We need the front end of a servo motor: it closes the housing, carries the shaft's front bearing and seals against the gearbox. Measure from the mounting face, z into the motor.

- Gearbox: 130 mm square, takes a 110 mm pilot 4 mm long and four M8 screws on a 145 mm circle at 45°. Grease lies on this side.
- Shaft: a 6205 bearing, 25 × 52 × 15, from z = 8 to 23, and a 25 × 40 × 7 lip seal with its back at z = 4.5.
- Housing: starts at z = 14 with a 115.04 mm bore. M5 threads lie at (58, 33) and every 90° from there.
- Winding: starts at z = 20, 77 mm inside.

The rotor runs with 0.6 mm of air gap. The flange carries the 9 kg motor and 14.3 N m. IP54; 600 a year.

The air gap is only 0.6 mm, so the bearing must run true to the housing. I mill the shield from 6061 plate in two set-ups and bore the bearing's seat together with the housing's 114.94 mm register.

The flange is 14 mm thick. A 66 mm boss carries the bearing up to z = 23 and stays 5.5 mm inside the winding all round. The seal is pressed in from the gearbox side, 8.5 mm deep, against a web 2.5 mm thick. The web separates it from the bearing and gives it a firm stop.

The M5 heads sink 6 mm into the mounting face, so the gearbox still sits flat. An O-ring groove in the rear face, 116 mm inside, lies within the screws and keeps dust and splashes out. Anodising protects the outside.

CAD program (CadQuery, mm):

```python
"""Front shield. The motor's flange; origin on its mounting face."""

import math
import cadquery as cq

CLEAR = {2: 2.4, 3: 3.4, 4: 4.5, 5: 5.5, 6: 6.6, 8: 9, 10: 11, 16: 17.5}
LEAD = 0.5
SLIP = 0.04
GRIP = 0.02
REGISTER = 0.1
GROOVE_W = 2.75
GROOVE_DEPTH = 1.6
SQUARE, SQUARE_CORNER, PILOT, PILOT_L, DRIVE_PCD = 130, 14, 110, 4, 145  # 130 mm servo flange
SHIELD_T = 14
SPIGOT_L = 3
TIE_AT = (58, 33)
TIE_SINK_D = 10
TIE_SINK = 6
STATOR_D = 115
FRONT_O_RING = 116
FRONT_BEARING, FRONT_BEARING_Z, FRONT_BOSS, FRONT_SHOULDER = (25, 52, 15), 8, 66, 45  # 6205-2Z, bonded in its seat
SEAL = (25, 40, 7)
SEAL_SEAT = 8.5
SEAL_WEB = (30, 2.5)


def sin(a):
    return math.sin(math.radians(a))


def cos(a):
    return math.cos(math.radians(a))


def circle_of(pcd, count, start=0):
    return [(pcd / 2 * cos(start + 360 * k / count), pcd / 2 * sin(start + 360 * k / count)) for k in range(count)]


def turned(point, angle):
    return (point[0] * cos(angle) - point[1] * sin(angle), point[0] * sin(angle) + point[1] * cos(angle))


def o_ring_groove(inside, z):
    """Into the face at height z."""
    return (
        cq.Workplane("XY", origin=(0, 0, z))
        .circle(inside / 2 + GROOVE_W)
        .circle(inside / 2)
        .extrude(-GROOVE_DEPTH)
    )


DRIVE_SCREWS = circle_of(DRIVE_PCD, 4, 45)
TIE_SCREWS = [turned(TIE_AT, a) for a in (0, 90, 180, 270)]
FRONT_BOSS_Z = FRONT_BEARING_Z + FRONT_BEARING[2]
SEAL_FLOOR = SEAL_SEAT - PILOT_L
WEB_TOP = SEAL_FLOOR + SEAL_WEB[1]

plate = cq.Workplane("XY").rect(SQUARE, SQUARE).extrude(SHIELD_T).edges("|Z").fillet(SQUARE_CORNER)

# Round registers, each with a lead-in
pilot = cq.Workplane("XY").circle((PILOT - SLIP) / 2).extrude(-PILOT_L).faces("<Z").edges().chamfer(LEAD)
spigot = (
    cq.Workplane("XY", origin=(0, 0, SHIELD_T))
    .circle((STATOR_D + SLIP - REGISTER) / 2)
    .extrude(SPIGOT_L)
    .faces(">Z")
    .edges()
    .chamfer(LEAD)
)
boss = cq.Workplane("XY", origin=(0, 0, SHIELD_T)).circle(FRONT_BOSS / 2).extrude(FRONT_BOSS_Z - SHIELD_T)

# Seal seat, web, shoulder and bearing seat, from the bottom up
seal_r = SEAL[1] / 2
web_r = SEAL_WEB[0] / 2
shoulder_r = FRONT_SHOULDER / 2
bearing_r = (FRONT_BEARING[1] + GRIP) / 2
bore = (
    cq.Workplane("XZ")
    .polyline(
        [
            (0, -PILOT_L),
            (seal_r + LEAD, -PILOT_L),
            (seal_r, -PILOT_L + LEAD),
            (seal_r, SEAL_FLOOR),
            (web_r, SEAL_FLOOR),
            (web_r, WEB_TOP),
            (shoulder_r, WEB_TOP),
            (shoulder_r, FRONT_BEARING_Z),
            (bearing_r, FRONT_BEARING_Z),
            (bearing_r, FRONT_BOSS_Z - LEAD),
            (bearing_r + LEAD, FRONT_BOSS_Z),
            (0, FRONT_BOSS_Z),
        ]
    )
    .close()
    .revolve(360, (0, 0), (0, 1))
)

drive_holes = cq.Workplane("XY").pushPoints(DRIVE_SCREWS).circle(CLEAR[8] / 2).extrude(SHIELD_T)
tie_holes = cq.Workplane("XY").pushPoints(TIE_SCREWS).circle(CLEAR[5] / 2).extrude(SHIELD_T)
tie_sinks = cq.Workplane("XY").pushPoints(TIE_SCREWS).circle(TIE_SINK_D / 2).extrude(TIE_SINK)

result = (
    plate.union(pilot)
    .union(spigot)
    .union(boss)
    .cut(o_ring_groove(FRONT_O_RING, SHIELD_T))
    .cut(bore)
    .cut(drive_holes)
    .cut(tie_holes)
    .cut(tie_sinks)
)
```
